A mower's steered rear wheel has a motor in its hub. The motor's 4 mm cable must get from the axle to the hollow steering stem without touching the tyre. Datum: steering axis and floor, with the wheel straight; x left, z up, in mm.

- Fork: the left leg's inner face is at x 36 up to z 74, then runs from x 35.1 to x 33.9 at the crown, whose underside is at z 138.5. At z 105 the leg is 6.6 thick and 29 wide. It may be drilled and is reachable from outside.
- The cable leaves the axle upward at x 33, z 69.5, and enters the stem's 11 mm bore at x 0, z 141. Below that bore the crown has a 20 mm hole.
- Tyre: its side is at x 22 and its top at z 124. Lugs carry mud and twigs; keep 4 clear.
- The cable is already in place when the part is fitted.
- Wet, stony. 30,000 a year.

The cable is there first, so a tube won't do. I make an open channel that is laid over the cable and closed by the fork itself.

It follows the leg from z 70 upward, turns under the crown and ends at the stem. The channel is 5 to 6 mm wide inside and 4.4 to 4.9 deep, least at the stem, enough for the 4 mm cable, with walls of 1.6. The corner is rounded so that the cable isn't kinked.

Outside, the channel stands 5.6 mm from the tyre's side and 8 above its tread. The tightest places are the tips of the two screw bosses, 5 mm from the tyre. The bosses sit on either side of the channel at z 105. Screws of 2.9 mm come through the leg from outside, where a driver reaches them.

Stones thrown by the lugs hit this thin wall, so it is glass-filled nylon. Being open toward the leg, the channel comes straight off the mould's core.

CAD program (CadQuery, mm):

```python
"""Cable duct. Keeps the hub motor's cable against the fork, 5 clear of the tyre's side and 8 clear of its tread."""

import math
import cadquery as cq

SMALL_PILOT = 2.3
SMALL_BOSS = 6.0
LEAST_DRAFT = 0.6
REAR_R = 62.0
FORK_X = 36.0
CROWN_Z = 138.5
DUCT_SCREWS = [(6.8, 105), (-6.8, 105)]  # y and z on the fork's left leg
SIDE = cq.Workplane("ZY", origin=(FORK_X, 0, 0))  # sketch in z and y, extruded from the leg toward the wheel


def slope(degrees):
    return math.tan(math.radians(degrees))


FORK_FOOT = REAR_R - 12


def fork_gap():
    """The room for the wheel between the legs."""
    x = FORK_X - 0.4
    return (
        cq.Workplane("XZ")
        .polyline([(-x, FORK_FOOT), (x, FORK_FOOT), (x - 1.7, CROWN_Z), (1.7 - x, CROWN_Z)])
        .close()
        .extrude(60, both=True)
        .edges("|Y and >Z")
        .fillet(3)
    )


DUCT_WALL, DUCT_FOOT = 1.6, REAR_R + 8


def duct_body(depth=0.0):
    """The cable duct's outside, or its channel at a depth: up the fork's left leg and under the crown to the stem."""
    x, z = FORK_X - 8.4 + depth, CROWN_Z - 6.3 + depth
    inside = (
        cq.Workplane("XZ")
        .polyline([(-5, 50), (x + 1.5, 50), (x, z), (-5, z + 0.4)])
        .close()
        .extrude(10, both=True)
        .edges(cq.selectors.NearestToPointSelector((x, 0, z)))
        .fillet(8.5 + depth)
    )
    return (
        SIDE.center((DUCT_FOOT + CROWN_Z) / 2, 0)
        .rect(CROWN_Z - DUCT_FOOT + 4 * depth, 2 * (4.6 - depth))
        .extrude(FORK_X + depth, taper=LEAST_DRAFT)
        .cut(inside)
    )


def screw_cones(d, length):
    """A cone at each screw, d across at its tip, that widens toward the leg by its draft."""
    cone = cq.Solid.makeCone(d / 2 + length * slope(LEAST_DRAFT), d / 2, length)
    return SIDE.pushPoints([(z, y) for y, z in DUCT_SCREWS]).eachpoint(lambda loc: cone.moved(loc), True)


result = (
    duct_body()
    .union(screw_cones(SMALL_BOSS, 9))
    .cut(screw_cones(SMALL_PILOT - 0.1, 9))
    .cut(duct_body(DUCT_WALL))
    .intersect(fork_gap())
)
```
